- Job: cover the lower left side of a floor-cleaning robot, beside its drive wheel.
- Datum: x outward from the robot's middle, y rearward from the scrubbing roller's axis, z up from the floor.
- Fixed to two steel tabs with M5 threads at z 124. Their outer faces are at x 231, y −70 and x 200, y 242.
- Next covers: one ends at y −115.6, one starts at y 253.6, two start above at z 141.6 and meet at y 0. Outside surfaces run on at about x 239 to 243 at mid-length.
- Wheel: 172 mm across, axle at y 140, z 86, outer face at x 217. A hex key must reach the axle's centre from outside.
- A hand must reach in between y −55 and 55, up to z 85.
- The robot rubs along walls. The wheel area should touch first, before a front bumper that reaches x 265. The bumper's end, with its top at z 50, slides rearward under this cover as far as y −75.
- Wet floors, detergent. 2,000 a year.

The outside has to run on from four curved covers, so I mould it: ABS, 3 mm thick, which stands detergent and knocks. It spans y −115 to 253 and ends at z 141, leaving 0.6 mm seams.

The wheel guard is part of the same moulding. It bulges to x 277 at its lower edge, 12 mm beyond the bumper, so it meets a wall first. Its face leans back 4° toward the top. A 12 mm hole in line with the axle lets the hex key in.

An arch, 116 mm wide at z 92, leaves room for the hand. The lower edge is at z 51.5 in front and z 80 behind the wheel.

The two tabs lie deeper than the skin, at different depths. Hollow wells run in to them, so each M5 screw clamps a 3 mm floor flat on steel and its head stays sunk. The wells widen outward by 1° a side for the mould.

CAD program (FreeCAD, mm):

```python
"""Left skirt: the right one is built and then mirrored, so outward is -x in the result."""

import math
import FreeCAD as App
import Part
from FreeCAD import Vector

X, Y, Z = Vector(1, 0, 0), Vector(0, 1, 0), Vector(0, 0, 1)
FRONT, REAR = -1, 1
CLEAR = {3: 3.4, 4: 4.5, 5: 5.5, 6: 6.6}  # clearance holes by thread; tapped holes are drawn at the thread's size
WALL = 3
LEAN = 1
BAND_LOW = 51.5
BAND_TOP = 141
BAND_REAR_LOW = 80
BAND_ROWS = [(-9, 246, 285, 302), (171, 237, 279, 296)]
FULLNESS = {FRONT: 4, REAR: 5}  # of the plan: 2 is an ellipse
SKIRT_Y = (-115, 253)
BAND_SCREW_Z = 124
GUARD_X, GUARD_Y, GUARD_Z, GUARD_L, GUARD_H, GUARD_TILT = 274.5, 142, 66, 122, 76, 4
SKIRT_SCREWS = [(231, -70), (200, 242)]  # x of the tab, y
ARCH_HALF, ARCH_TOP, RELEASE_HOLE = 58, 92, 12  # a hand reaches in through the arch, a hex key through the hole to the brake's release screw
WHEEL_D = 172
AXLE_Y = 140
AXLE_Z = WHEEL_D / 2


def tan(degrees):
    return math.tan(math.radians(degrees))


def drill(shape, points, d, way=Z, depth=6):
    """Holes that reach depth to both sides of each point."""
    return shape.cut([Part.makeCylinder(d / 2, 2 * depth, p - way * depth, way) for p in points])


def post(tip, way, d, length, draft=1):
    """A moulded boss or core pin: d across at its tip, growing along way."""
    return Part.makeCone(d / 2, d / 2 + length * tan(draft), length, tip, way)


def rounded_rectangle(w, l, r, z):
    x, y = w / 2 - r, l / 2 - r
    corners = [(x, y, 0), (-x, y, 90), (-x, -y, 180), (x, -y, 270)]
    arcs = [Part.makeCircle(r, Vector(cx, cy, z), Z, turn, turn + 90) for cx, cy, turn in corners]
    edges = []
    for arc, following in zip(arcs, arcs[1:] + arcs[:1]):
        edges += [arc, Part.makeLine(arc.Vertexes[-1].Point, following.Vertexes[0].Point)]
    return Part.Wire(edges)


def tub(place, w, l, r, h, draft=1):
    """A rounded block that rises from place and narrows by draft."""
    inset = h * tan(draft)
    block = Part.makeLoft([rounded_rectangle(w, l, r, 0), rounded_rectangle(w - 2 * inset, l - 2 * inset, r - inset, h)], True, True)
    block.Placement = place
    return block


def squircle(a, b, n, turn):
    c, s = math.cos(turn), math.sin(turn)
    r = (abs(c) ** n + abs(s) ** n) ** (-1 / n)
    return Vector(a * r * c, b * r * s, 0)


def plan_point(rows, z, turn):
    """A point of the body's plan; its sides lean in from the mould's parting."""
    end = REAR if math.sin(turn) > 0 else FRONT
    _, a, ahead, behind = (p + (q - p) * (z - rows[0][0]) / (rows[1][0] - rows[0][0]) for p, q in zip(*rows))
    p = squircle(a, behind if end == REAR else ahead, FULLNESS[end], turn)
    return Vector(p.x * (1 - tan(LEAN) * abs(p.y) / a), p.y, z)


def inward(curve, turn, inset):
    normal = Z.cross(curve(turn + 0.001) - curve(turn - 0.001))
    normal.normalize()
    return curve(turn) + normal * inset


def ring(points):
    curve = Part.BSplineCurve()
    curve.interpolate(Points=points, PeriodicFlag=True, Parameters=[float(k) for k in range(len(points) + 1)])
    return Part.Wire([curve.toShape()])


AROUND = [(k + 10) * math.pi / 20 for k in range(40)]


def band_body(inset=0.0):
    return Part.makeLoft([ring([inward(lambda t: plan_point(BAND_ROWS, z, t), turn, inset) for turn in AROUND]) for z, *_ in BAND_ROWS], True, True)


def screw_well(foot, way, inset=0.0):
    """A hollow boss that stands on the frame at foot and opens to the outside along way."""
    return post(foot + way * inset, way, 17 - 2 * inset, 60)


def guard_body(inset=0.0):
    """The wheel guard that bulges from the right skirt; its face leans back at the top."""
    place = App.Placement(Vector(225, GUARD_Y, GUARD_Z), App.Rotation(Y, Z, X, "ZXY"))
    block = tub(place, GUARD_L - 2 * inset, GUARD_H - 2 * inset, 10 - inset, 70, 2)
    x, y, reach = GUARD_X - inset, GUARD_Y - 100, 60
    lean = reach * tan(GUARD_TILT)
    low, high = GUARD_Z - reach, GUARD_Z + reach
    beyond = Part.Face(Part.makePolygon([
        Vector(x + lean, y, low), Vector(x - lean, y, high), Vector(x + 50, y, high), Vector(x + 50, y, low), Vector(x + lean, y, low)]))
    guard = block.cut(beyond.extrude(Y * 200))
    outer_face = max(guard.Faces, key=lambda f: f.CenterOfMass.x)
    return guard.makeFillet(4 - inset, outer_face.Edges)


def skirt_wells():
    return [Vector(x, y, BAND_SCREW_Z) for x, y in SKIRT_SCREWS]


def skirt_body(inset=0.0):
    return band_body(inset).fuse(guard_body(inset)).cut([screw_well(p, X, WALL - inset) for p in skirt_wells()])


def make_right_skirt():
    arch, guard_low = GUARD_Y + GUARD_L / 2 + 4, GUARD_Z - GUARD_H / 2 - 2
    points = [(SKIRT_Y[0], BAND_TOP), (SKIRT_Y[0], BAND_LOW), (-ARCH_HALF - 12, BAND_LOW), (-ARCH_HALF, ARCH_TOP), (ARCH_HALF, ARCH_TOP), (GUARD_Y - GUARD_L / 2 - 4, BAND_LOW),
              (GUARD_Y - GUARD_L / 2 - 2, guard_low), (arch, guard_low), (arch, BAND_REAR_LOW), (SKIRT_Y[1], BAND_REAR_LOW), (SKIRT_Y[1], BAND_TOP)]
    outline = Part.Face(Part.makePolygon([Vector(150, y, z) for y, z in points + points[:1]])).extrude(X * 150)
    skirt = skirt_body().cut(skirt_body(WALL)).common(outline)
    skirt = drill(skirt, skirt_wells(), CLEAR[5], X)
    return drill(skirt, [Vector(GUARD_X - WALL, AXLE_Y, AXLE_Z)], RELEASE_HOLE, X)


result = make_right_skirt().mirror(Vector(0, 0, 0), X)
Part.show(result)
```
